A lift-out cabinet door is a single 1.5 mm steel sheet, 1744 mm wide and 594 high. Only its short ends are folded in, so the long edges are floppy. One of these parts goes along each long edge. Datum: the door's middle and its outer face.

- Room: 1741 mm between the folded ends, whose inside bends have a 1.5 mm radius; nothing deeper than 25 mm from the outer face.
- Two magnets near the upper corners, about 848 mm from the middle, hold with 60 N each. The user pulls at two handles 500 mm from the middle.
- Along the lower edge, two pins with 6 mm stubs are welded in from below, at ±700 mm and 12.5 mm deep. They carry the door, about 16 kg.
- The same piece goes top and bottom, on both of the cabinet's doors.
- Welded, then powder coated. 480 a year.

Pulling the door off its magnets bends the top edge by 60 N × 348 mm = 21 N·m. Half the door's height of bare 1.5 mm sheet has a second moment of only 84 mm⁴ and would bow outward. A 20 × 20 × 1.5 mm square tube has about 5,800 mm⁴, and carries the pull at 36 MPa.

S235 tube is sawn to 1738 mm. That leaves 1.5 mm at each end, so it sits flat on the sheet without riding up on the bends. Its back lies 21.5 mm from the door's outer face, within the room.

Two 6.2 mm holes are drilled in the bottom wall at ±700 mm, 1 mm inward of the tube's middle, which puts the pins at their 12.5 mm. The upper rail has no use for them, as the tube's open ends let air out during welding, but with the same holes in it one jig and one part number cover all four.

CAD program (CadQuery, mm):

```python
"""Door rail. Stiffens a long edge of a door. The lower one takes the pins; in the upper one their holes stay empty.

The origin is the tube's middle, 11.5 mm in from the door's outer face; +y points inward and +z up.
"""

import cadquery as cq

SKIN = 1.5
DOOR_W = 1750
DOOR_GAP = 3
DOOR_RAIL, DOOR_PIN_X, DOOR_PIN_Y, DOOR_PIN_D = 20, 700, 12.5, 6
SIDES = (-1, 1)


def rounded_bar(length, size, radius):
    return cq.Workplane("XY").box(length, size, size).edges("|X").fillet(radius)


length = DOOR_W - 2 * DOOR_GAP - 4 * SKIN
rail = rounded_bar(length, DOOR_RAIL, 2 * SKIN).cut(rounded_bar(length, DOOR_RAIL - 2 * SKIN, SKIN))

holes = (
    cq.Workplane("XY", origin=(0, 0, -DOOR_RAIL / 2))
    .pushPoints([(s * DOOR_PIN_X, DOOR_PIN_Y - SKIN - DOOR_RAIL / 2) for s in SIDES])
    .circle((DOOR_PIN_D + 0.2) / 2)
    .extrude(SKIN)
)

result = rail.cut(holes)
```
